Design one sheet of the 30 mm long stator core in a brushless motor with twelve coils and fourteen magnets outside them. The sheets slide on a tube 16.94 mm across and are keyed by a 1.5 mm pin centred 8.5 mm from the axis; the magnets' inner faces turn on a 41.6 mm circle. Each coil is 45 strands of 0.5 mm wire, in bundles 1.9 mm across, wound round its own tooth over 0.2 mm of insulation. The field changes at 2.2 kHz, so heating in the core matters most, and the core must pass on 0.84 N·m. Sheets have to reach the winding bench joined and in line. The yearly need is 730,000.

Eddy loss grows with the square of thickness, and at 2.2 kHz it dominates. The electrical steel is therefore bought as NO20 strip, 0.2 mm thick, with bonding varnish on both faces; 0.35 mm would have three times the eddy loss. At 730,000 a year a progressive die pays.

The outside is 41 mm, for a 0.3 mm air gap. Twelve teeth 3.4 mm wide leave slots of about 43 mm². Two coil sides bring 90 × 0.196 = 17.7 mm² of copper, 41% of that, which leaves room for insulation and winding. The slot mouths are 2.4 mm, or 2.0 mm once insulated, so a 1.9 mm bundle just passes.

A tooth's flux splits in two behind it, so the yoke needs half of 3.4 mm; it has 1.8 mm. The key notch and four 1 mm pegs lie behind teeth, where the metal is deepest. Each peg stands 0.1 mm proud and enters the pit of the next sheet.

The model, in CadQuery:

```python
"""Lamination."""

import math
import cadquery as cq

STATOR_D = 41
STATOR_BORE = 17
SHEET = 0.2
PEGS, PEG_D, PEG_H, PEG_AT, PEG_TURN = 4, 1, 0.1, 9.6, 30  # half-sheared interlocks in the yoke, each behind a tooth
TEETH = 12
TOOTH_W = 3.4
TOOTH_ROOT, TOOTH_TIP = 10.2, 19.3
SLOT_MOUTH = 2.4
SLOT_FILLET, SHOE_FILLET = 0.6, 0.3
KEY_NOTCH = 1.6


def polar(r, angle):
    return r * math.cos(math.radians(angle)), r * math.sin(math.radians(angle))


def turned(point, angle):
    (x, y), (c, s) = point, polar(1, angle)
    return x * c - y * s, x * s + y * c


def slot_outline():
    """Corners (x, y, radius) of the stator slot that lies along +x, open past the pole faces."""
    half = 180 / TEETH
    root = turned((TOOTH_ROOT, TOOTH_W / 2), -half)
    under = turned((TOOTH_TIP, TOOTH_W / 2), -half)
    tip_x = under[0] + (-SLOT_MOUTH / 2 - under[1]) * math.tan(math.radians(half))
    side = [(*root, SLOT_FILLET), (*under, SLOT_FILLET), (tip_x, -SLOT_MOUTH / 2, SHOE_FILLET), (STATOR_D / 2 + 0.6, -SLOT_MOUTH / 2, SHOE_FILLET)]
    return side + [(x, -y, r) for x, y, r in reversed(side)]


def slot_cutter():
    slot = cq.Workplane("XY").polyline([(x, y) for x, y, _ in slot_outline()]).close().extrude(SHEET)
    for x, y, r in slot_outline():
        slot = slot.edges("|Z").edges(cq.selectors.NearestToPointSelector((x, y, SHEET / 2))).fillet(r)
    return slot


slot = slot_cutter()
lamination = cq.Workplane("XY").circle(STATOR_D / 2).circle(STATOR_BORE / 2).extrude(SHEET)
for i in range(TEETH):
    lamination = lamination.cut(slot.rotate((0, 0, 0), (0, 0, 1), (i + 0.5) * 360 / TEETH))
lamination = lamination.cut(
    cq.Workplane("XY").center(STATOR_BORE / 2, 0).circle(KEY_NOTCH / 2).extrude(SHEET)
)

# Interlocks: each peg enters the pit of the next sheet
pegs = (
    cq.Workplane("XY")
    .polarArray(PEG_AT, PEG_TURN, 360, PEGS)
    .circle(PEG_D / 2)
    .extrude(SHEET + PEG_H)
)
pits = (
    cq.Workplane("XY")
    .polarArray(PEG_AT, PEG_TURN, 360, PEGS)
    .circle(PEG_D / 2)
    .extrude(PEG_H)
)

result = lamination.union(pegs).cut(pits)
```
